- This is the upper platform of a small robot car. Users fasten circuit boards of any hole pattern to it, and a camera bracket hinges at its front.
- Datum: centre of the underside; x forward, y across, z up.
- Supports: four standoffs with M3 threads at (±59, ±20.5).
- Bracket: two flat arms between y 18.8 and 23 on each side, ends rounded to 5.8 mm radius, turning about a y axis at x 48.5, z 10.3.
- Clamping: on each side an M3 screw from outside, with a 6 mm washer, presses the arm at 80 N between this deck and a loose cheek.
- Cheek: 4.2 mm thick, lying against the arm's inner face, with a tenon 8 mm wide and 3.4 mm deep. It must slide 0.4 mm either way along the screw.
- Payload: 5 N anywhere, the middle included. Storage up to 50 °C.
- Needed: 300 a year.

Boards of any pattern call for a grid, so the deck has 45 square holes of 7 mm at 10.3 mm pitch. They cost strength: across a row only 24.6 mm of the 59.6 mm width remains. At 3.6 mm thickness, 5 N midway between supports 118 mm apart gives 148 / 53 = 2.8 MPa if solid, low for PETG.

It is printed flat with two lugs standing up. Each lug begins at y 23, against the arm, so tightening the screw presses it and doesn't spread the bracket. It is 6.8 mm thick. A 6.4 mm well sinks the screw head and washer and leaves 3.6 mm beneath them.

Slots of 8.2 x 5 mm take the cheeks' tenons, with the 0.4 mm of slide each way. The four support holes are countersunk.

The model, in FreeCAD:

```python
"""Top deck."""

import math

import FreeCAD as App
import Part
from FreeCAD import Vector

FRAME_L = 133
M3_CLEAR = 3.4
ARCH_W = 15
ARCH_X = (FRAME_L - ARCH_W) / 2
STANDOFF_Y = 20.5
TOP_W, TOP_T, TOP_FRONT_R, TOP_REAR_R = 59.6, 3.6, 3, 1
GRID_HOLE, GRID_PITCH, GRID_COUNT, GRID_X = 7, 10.3, (9, 5), -7.5
CSK_D = 5.5
CSK_RIM = 0.4
CSK_PROUD = 0.7
HINGE_X, HINGE_H, HINGE_WELL_D = 48.5, 10.3, 6.4
LUG_W, LUG_TOP, LUG_R, LUG_FOOT, HINGE_SEAT_Y = 12.6, 16.8, 3.5, 1.5, 26.6
CHEEK_T = 4.2
TENON_W, TENON_PLAY, CHEEK_FLOAT = 8, 0.2, 0.4  # each cheek is keyed into the deck, and slides only along its screw
ARM_Y = 18.8
ARM_T = 4.2
SIDES = (1, -1)


def lug_flank(side):
    """One side of a lug's outline, from the deck's underside up to the lug's top."""
    w, strip = LUG_W / 2, LUG_W / 2 + 2
    foot_mid = LUG_FOOT * (1 - math.sqrt(0.5))
    top_mid = LUG_R * (1 - math.sqrt(0.5))
    corner = Vector(side * strip, 0, TOP_T)
    foot_start = Vector(side * (w + LUG_FOOT), 0, TOP_T)
    foot_end = Vector(side * w, 0, TOP_T + LUG_FOOT)
    top_start = Vector(side * w, 0, LUG_TOP - LUG_R)
    top_end = Vector(side * (w - LUG_R), 0, LUG_TOP)
    return [
        Part.makeLine(Vector(side * strip, 0, 0), corner),
        Part.makeLine(corner, foot_start),
        Part.Arc(foot_start, Vector(side * (w + foot_mid), 0, TOP_T + foot_mid), foot_end).toShape(),
        Part.makeLine(foot_end, top_start),
        Part.Arc(top_start, Vector(side * (w - top_mid), 0, LUG_TOP - top_mid), top_end).toShape(),
    ]


def lug_outline():
    """A hinge lug on a strip of the deck; heights from the deck's underside."""
    w, strip = LUG_W / 2, LUG_W / 2 + 2
    bottom = Part.makeLine(Vector(-strip, 0, 0), Vector(strip, 0, 0))
    top = Part.makeLine(Vector(w - LUG_R, 0, LUG_TOP), Vector(-w + LUG_R, 0, LUG_TOP))
    outline = Part.Wire([bottom] + lug_flank(1) + [top] + lug_flank(-1)[::-1])
    hole = Part.Wire(Part.makeCircle(M3_CLEAR / 2, Vector(0, 0, HINGE_H), Vector(0, 1, 0)))
    return Part.makeFace([outline, hole], "Part::FaceMakerBullseye")


def centred_box(length, width, x, y):
    """A cutter through the deck, centred on x and y."""
    return Part.makeBox(length, width, TOP_T, Vector(x - length / 2, y - width / 2, 0))


fork = ARM_Y + ARM_T  # the lugs lie against the arms, so that the hinge screws don't spread the bracket

deck = Part.makeBox(FRAME_L, TOP_W, TOP_T, Vector(-FRAME_L / 2, -TOP_W / 2, 0))
for end, radius in ((1, TOP_FRONT_R), (-1, TOP_REAR_R)):
    corners = [e for e in deck.Edges if e.BoundBox.ZLength > TOP_T / 2 and end * e.CenterOfMass.x > 0]
    deck = deck.makeFillet(radius, corners)

cuts = []
csk_r = CSK_D / 2 + CSK_RIM - CSK_PROUD
csk_depth = csk_r - M3_CLEAR / 2  # 90 degree countersink
for x in (-ARCH_X, ARCH_X):
    for y in (-STANDOFF_Y, STANDOFF_Y):
        cuts.append(Part.makeCylinder(M3_CLEAR / 2, TOP_T, Vector(x, y, 0)))
        cuts.append(Part.makeCone(M3_CLEAR / 2, csk_r, csk_depth, Vector(x, y, TOP_T - csk_depth)))

lugs = []
for side in SIDES:
    outline = lug_outline().translated(Vector(HINGE_X, side * fork, 0))
    lugs.append(outline.extrude(Vector(0, side * (TOP_W / 2 - fork), 0)))
    seat = Vector(HINGE_X, side * HINGE_SEAT_Y, HINGE_H)
    cuts.append(Part.makeCylinder(HINGE_WELL_D / 2, TOP_W / 2, seat, Vector(0, side, 0)))
deck = deck.multiFuse(lugs).removeSplitter()

for side in SIDES:  # slots for the cheeks' tenons
    cuts.append(centred_box(TENON_W + TENON_PLAY, CHEEK_T + 2 * CHEEK_FLOAT, HINGE_X, side * (ARM_Y - CHEEK_T / 2)))

for i in range(GRID_COUNT[0]):
    for j in range(GRID_COUNT[1]):
        x = GRID_X + (i - (GRID_COUNT[0] - 1) / 2) * GRID_PITCH
        y = (j - (GRID_COUNT[1] - 1) / 2) * GRID_PITCH
        cuts.append(centred_box(GRID_HOLE, GRID_HOLE, x, y))

result = deck.cut(cuts).removeSplitter()
Part.show(result)
```
